The user starts and pairs a curtain robot with one push button on its front. This piece carries the finger's press to a switch deep inside. All depths are in mm from the outer face of the front wall, on one common axis.
- Front wall: 2 thick, with a hole of 9.0.
- Behind the hole: a round well, 12.2 wide, from depth 2 to 8 and open to the rear.
- Switch: plunger 3.5 in diameter with its tip at depth 20.1; the switch's body begins at 26.1. Travel 0.3, force about 2 N.
- The piece sits flush, does not rattle and cannot come out through the hole.
- It is put on the switch first; the front wall then goes over it.
- Dry indoor use. 60,000 a year.

The plunger's tip is 18 mm behind the wall, so the button becomes a cap on a long stem, moulded in ABS as one piece.

The cap is 8.6 mm across, with 0.2 mm of play all round. At depth 2.5 a shoulder widens to 10.8 mm. It cannot pass the 9 mm hole, and at rest it stays 0.5 mm behind the wall, so it never holds the button off its switch.

The stem, 5.8 mm in diameter, ends in a socket 3 mm deep. Four small ribs in it leave 3.41 mm for the 3.5 mm plunger. This light grip stops rattle without a clip or glue, and ribs give way more easily than a full tight bore. The stem ends at 23.1, 3 mm short of the switch's body, which is ample for 0.3 mm of travel.

A core from behind hollows the stem to within 1.6 mm of the face. Round the core the cap is 3.7 mm thick, so sink marks there are to be checked on the first mouldings.

CAD program (FreeCAD, mm):

```python
"""Front button. z runs inward from its face. Four ribs in the stem grip the switch's plunger; the skirt keeps it in the shell."""

from math import cos, radians, sin
import FreeCAD as App
import Part
from FreeCAD import Vector

WALL = 2
THIN_WALL = 1.6
RIB = 1.2
PLAY = 0.2
GRIP = 0.03
DEPTH = 56
FACE_Y = DEPTH / 2
BUTTON_D = 9
BUTTON_SKIRT_D = 10.8
BUTTON_SKIRT_Y = -20
BUTTON_STEM_D = 5.8
BUTTON_STEP = WALL + 0.5
BOARD_Y = 1.6
PLUNGER_D = 3.5
PLUNGER_H = 9.5
PLUNGER_GRIP = 3
FACE_ROUND = 0.3


def polar(radius, angle):
    return Vector(radius * cos(radians(angle)), 0, radius * sin(radians(angle)))


def turned(edges):
    """Revolves a half section (radius, z) about z."""
    return Part.Face(Part.Wire(edges)).revolve(Vector(0, 0, 0), Vector(0, 0, 1), 360)


cap_r, skirt_r, stem_r = BUTTON_D / 2 - PLAY, BUTTON_SKIRT_D / 2, BUTTON_STEM_D / 2
step, skirt = BUTTON_STEP, FACE_Y + BUTTON_SKIRT_Y
seat = FACE_Y + BOARD_Y - PLUNGER_H
end, socket_r = seat + PLUNGER_GRIP, (PLUNGER_D + PLAY) / 2

corners = [(cap_r, FACE_ROUND), (cap_r, step), (skirt_r, step), (skirt_r - 0.08, skirt), (skirt_r - 1.1, skirt), (skirt_r - 1.2, step + RIB),
           (stem_r + 0.2, step + RIB), (stem_r, end), (socket_r, end), (socket_r, seat), (1.4, seat), (1.2, THIN_WALL), (0, THIN_WALL),
           (0, 0), (cap_r - FACE_ROUND, 0)]
points = [Vector(r, 0, z) for r, z in corners]
round_centre = Vector(cap_r - FACE_ROUND, 0, FACE_ROUND)
face_round = Part.Arc(points[-1], round_centre + polar(FACE_ROUND, -45), points[0]).toShape()
button = turned(Part.makePolygon(points).Edges + [face_round])

rib = Part.makeCylinder(0.5, end - 0.4 - seat, Vector((PLUNGER_D + 1 - 3 * GRIP) / 2, 0, seat))
ribs = [rib.rotated(Vector(0, 0, 0), Vector(0, 0, 1), angle) for angle in range(0, 360, 90)]
button = button.multiFuse(ribs).removeSplitter()

result = button
Part.show(result)
```
